- Carrying grip and latch holder on each rear corner of a slide-out water tank. The same piece should fit left and right.
- Datum: upright axis of the tank's rounded corner, level with the tank's top.
- Outside it continues the tank's skin: a cone of 110.7 mm radius at the top, widening downward at 11.5 degrees.
- Seat: a recess 3 mm deep and 70 mm wide in the tank's top, from 20 mm out, with 4.2 mm rivet holes 74 mm out, at 0 and ±22 mm.
- Beyond 84 mm out the tank is cut away for the fingers, 75 mm down and 78 mm wide at the top, narrowing downward by 1 degree a side.
- Spring plunger with M10 thread: upright, 97 mm out, its body's top level with the datum. Its height must be adjustable.
- Load: full tank, 57 N a grip, doubled for a jerk.
- Room above: 4 mm.
- Wet hands, detergent. 3,000 a year.

Fingers pull up on the outer wall's lower edge, about 118 mm out, while the rivets sit at 74 mm. The plate therefore runs on inward to 56 mm, so that it levers against the tank. The three rivets together then hold (118 - 56)/(74 - 56) = 3.44 times the pull, some 131 N each at a jerk.

The pull lifts the plate off the tank's edge, so the plate bends most at the rivets. There its 4 mm carry 114 N over 118 - 74 = 44 mm. Across 62 mm of width, less three holes of 4.2 mm, that is about 38 MPa. Glass-filled nylon bears it: even wet, its strength is some 100 MPa.

The outer wall follows the tank's cone and ends 45 mm below the top, which leaves a 30 mm gap for the hand. At its lower edge it is 75 mm wide and the cut-away 76.3 mm, which leaves 0.65 mm clear on each side. Wet fingers carry the tank on that edge, and sharp corners would cut into them: its inner and outer corners are rounded to 1 mm, which leaves a flat 1 mm wide between them. The form is symmetrical, so one mould serves both corners.

A boss under the plate gives the plunger 21 mm of tapped M10, in which its height is set. The rivet holes are drilled, so no knit line starts from them.

The model, in CadQuery:

```python
"""Latch grip. The brief's datum, level with the tank's top, is at z = 440; x points outward."""

import math
import cadquery as cq

CORNER = 86.5
WALL = 3
MID_LOW, MID_TOP, MID_HALF, MID_LEAN = 200, 440, 246, 11.5
NECK = 444
GRIP_LOW = 395
LATCH_PIN = 97
LATCH_RIVETS = [(74, -22), (74, 0), (74, 22)]
GRIP_TOP = MID_TOP + 1


def tan(degrees):
    return math.tan(math.radians(degrees))


def mid_half(z):
    return MID_HALF - (z - MID_LOW) * tan(MID_LEAN)


MID_WALL = WALL / math.cos(math.radians(MID_LEAN))


def corner_cone(low, high, under):
    return (
        cq.Workplane("XY", origin=(0, 0, low))
        .circle(mid_half(low) - CORNER - under)
        .extrude(high - low, taper=MID_LEAN)
    )


def grip_room():
    return corner_cone(GRIP_LOW - 1, MID_TOP - WALL, MID_WALL)


outline = (
    cq.Workplane("XY", origin=(0, 0, GRIP_LOW - 1))
    .polyline([(64.5, -31.5), (89.5, -31.5), (89.5, -37.5), (140, -37.5), (140, 37.5), (89.5, 37.5), (89.5, 31.5), (64.5, 31.5), (56, 4), (56, -4)])
    .close()
    .extrude(NECK - GRIP_LOW + 1, taper=0.6)
)

boss = (
    cq.Workplane("YX", origin=(LATCH_PIN, 0, MID_TOP - 1))
    .circle(15.4 / 2)
    .extrude(19, taper=0.6)
)

# about the centre of the tank's corner
part = corner_cone(GRIP_LOW, GRIP_TOP, 0).cut(grip_room()).intersect(outline).union(boss)
part = (
    part.faces(">Z")
    .workplane(origin=(0, 0, GRIP_TOP))
    .pushPoints([(LATCH_PIN, 0)])
    .hole(10, GRIP_TOP - (MID_TOP - 20))  # the plunger's height is set in this thread
    .pushPoints(LATCH_RIVETS)
    .hole(4.2, GRIP_TOP - (MID_TOP - WALL))
)
part = part.edges("<Z and %CIRCLE").fillet(1)  # wet fingers carry the tank on this edge

result = part
```
